Each side of a drone's camera turret needs a cover, and the same cover must fit both sides. Take the ball's centre as datum: x outward, y forward, z up.

The cover sits on a flat frame face at x 24. The frame's outline is a ball of 51 mm radius below the centre and an upright cylinder of the same radius above, up to z 58; the cover should carry that surface on. On the left side's frame face stand three bosses, 4.6 mm across and 0.4 mm high, with pilot holes for 2.2 mm screws, at (y, z) = (32, 30), (−32, 30) and (0, −38). The right side's face has the same holes, but is flat round them.

Inside, leave room for a motor 36 mm across on the x axis, which reaches x 45.4, and for thin wires above it out to x 47.

The turret turns in a 108 mm hole and sways. A fixed plate passes at z 61. Airflow presses with about 2 N. Full sun and spray. We need 300 a year, two per aircraft.

Sun and a hollow double-curved shape point to a print in ASA, standing on its flat rim with support inside. The 2 N of air load asks for little, so the wall is 1.5 mm.

The outside continues the ball and the cylinder at 51 mm radius, which leaves 3 mm all round in the hole. The inside is then 49.5 mm in radius. The motor's outer corner lies at √(45.4² + 18²) = 48.8 mm, so it clears by 0.7 mm.

Three posts, 7.4 mm across, rise inside to the screws. Each has a 2.5 mm hole and a 4.8 mm counterbore from outside, which sinks the head to x 26.2. In the posts' feet, recesses 5 mm across and 0.6 mm deep fit over the left face's bosses, stay empty on the right, and leave 1.6 mm of plastic under each head.

The screw pattern is the same fore and aft, so the cover turned half round fits the other side.

The part in FreeCAD (millimetres):

```python
"""Turret cheek."""

import math

import FreeCAD as App
import Part
from FreeCAD import Vector

TURRET_R = 51
TURRET_TOP = 58
TURRET_WALL = 1.5
ARM_OUT = 24
CHEEK_SCREWS = ((32, 30), (-32, 30), (0, -38))


def pin_at(y, z, d, start, end):
    return Part.makeCylinder(d / 2, end - start, Vector(start, y, z), Vector(1, 0, 0))


CHEEK_BOSS = (4.6, 0.4)  # gives the cheeks' screws two diameters of thread


def slab(x0, x1, z0=-80):
    return Part.makeBox(x1 - x0, 160, 80 - z0, Vector(x0, -80, z0))


def turret_form(inset=0):
    """A ball below its centre and a cylinder above."""
    r = TURRET_R - inset
    top = TURRET_TOP - inset
    k = r * math.sqrt(0.5)
    arc = Part.Arc(Vector(0, 0, -r), Vector(0, k, -k), Vector(0, r, 0)).toShape()
    lines = Part.makePolygon([Vector(0, r, 0), Vector(0, r, top), Vector(0, 0, top), Vector(0, 0, -r)])
    profile = Part.Face(Part.Wire([arc] + lines.Edges))
    return profile.revolve(Vector(0, 0, 0), Vector(0, 0, 1), 360)


CHEEK_SEAT = ARM_OUT + 2.2

room = turret_form(TURRET_WALL)
room = room.cut([pin_at(*p, 7.4, 0, TURRET_R) for p in CHEEK_SCREWS])

cheek = turret_form().common(slab(ARM_OUT, TURRET_R + 1))
cheek = cheek.cut(room)
cheek = cheek.cut([pin_at(*p, 2.5, 0, TURRET_R) for p in CHEEK_SCREWS])
cheek = cheek.cut([pin_at(*p, 4.8, CHEEK_SEAT, TURRET_R) for p in CHEEK_SCREWS])
cheek = cheek.cut([pin_at(*p, CHEEK_BOSS[0] + 0.4, 0, ARM_OUT + CHEEK_BOSS[1] + 0.2) for p in CHEEK_SCREWS])

result = cheek.removeSplitter()
Part.show(result)
```
